Two battery packs lie side by side in a bay and need a stop at each end. Use one design for both ends, 400 a year.

Datum: the end panel's inner face, on the floor's top, at mid-width. The packs end 16 mm from the panel, and a 4 mm foam strip on the stop should be pressed in by 1. Their flat ends begin 8 mm above the floor. In a hard landing they push with 255 N.

At the front, 2.2 mm tapping screws come up through the floor at x = ±60, 7 mm from the panel. At the rear the stop rides on the door, whose screws come through at x = ±30, 12 mm up. The door's latch nut is 13 mm wide and reaches 4 mm in and 3 mm up.

Posts leave x = ±70 free. The end panels are 1.5 mm thick and fastened only to these posts. The door lifts 6 mm with its stop, under pull loops that hang 34 mm above the floor.

The depth follows from the gap: 16 mm, less 3 mm of pressed foam, is 13. I make a shallow box, 138 × 13 × 24 mm, with its open back against the panel. A face and ends of 1.6 mm keep it light, the top and bottom walls are 3 mm thick, and the panel closes it. It clears the posts by 1 mm a side, and when the door lifts it passes 4 mm under the loops.

The top and bottom walls pass the push into the panel with only 255 N / (2 × 138 × 3), about 0.3 MPa. But the thin panel gives way between the posts, so I count on the stop alone to bridge them: 255 N × 138 mm / 8 is 4.4 N m. With top and bottom walls of 1.6 mm, its section modulus at the latch notch would be 81 mm³, which makes 54 MPa, and sintered PA12 breaks at about 48: too weak by an eighth. Walls of 3 mm give 137 mm³ and 32 MPa. The latch notch goes through all 3 mm, because the nut reaches that far up. Ribs at all four screw positions stiffen the face.

Both sets of 5.5 mm bosses are built in, two facing down and two facing back, with 1.7 mm pilots. One piece therefore serves either end. A notch, 14 × 5 mm, in the bottom wall clears the latch nut.

Ribs and bosses cost nothing extra in sintered nylon, and 400 a year would not pay for a mould. It is printed in PA12, open back up, so that loose powder is easily removed.

CAD program (CadQuery, mm):

```python
"""Pack stop. It stands on the tray with its open back against a panel."""

import cadquery as cq

WALL = 1.6
POD_PILOT = 1.7
PANEL_T = 1.5
STOP_SIZE = (138, 13, 24)
STOP_WALL = 3  # top and bottom, which bridge the posts
STOP_SCREWS = [(-30, 12), (30, 12)]
STOP_FEET = [(-60, 7), (60, 7)]
LATCH_THREAD = 15
LATCH_NUT = (13, 4)
LATCH_PLAY = 0.5
LATCH_NOTCH = (LATCH_NUT[0] + 2 * LATCH_PLAY, LATCH_THREAD - PANEL_T + LATCH_PLAY)


def bores(plane, places, d, depth):
    """Round holes or bosses that start on a plane and run along its normal."""
    return cq.Workplane(plane).pushPoints(places).circle(d / 2).extrude(depth)


(width, depth, height), back, boss, pilot = STOP_SIZE, (True, False, False), 5.5, 7

cavity = (
    cq.Workplane("XY")
    .workplane(offset=STOP_WALL)
    .box(width - 2 * WALL, depth - WALL, height - 2 * STOP_WALL, centered=back)
)
notch = cq.Workplane("XY").box(LATCH_NOTCH[0], LATCH_NUT[1] + 1, STOP_WALL, centered=back)  # room for the latch's nut
ribs = (
    cq.Workplane("XY")
    .pushPoints([(x, 0) for x, _ in STOP_SCREWS + STOP_FEET])
    .box(WALL, depth, height, centered=back)
)

stop = (
    cq.Workplane("XY")
    .box(width, depth, height, centered=back)
    .cut(cavity)
    .cut(notch)
    .union(ribs)
    .union(bores("XZ", STOP_SCREWS, boss, -depth))
    .cut(bores("XZ", STOP_SCREWS, POD_PILOT, -pilot))
    .union(bores("XY", STOP_FEET, boss, pilot + WALL))
    .cut(bores("XY", STOP_FEET, POD_PILOT, pilot))
)

result = stop
```
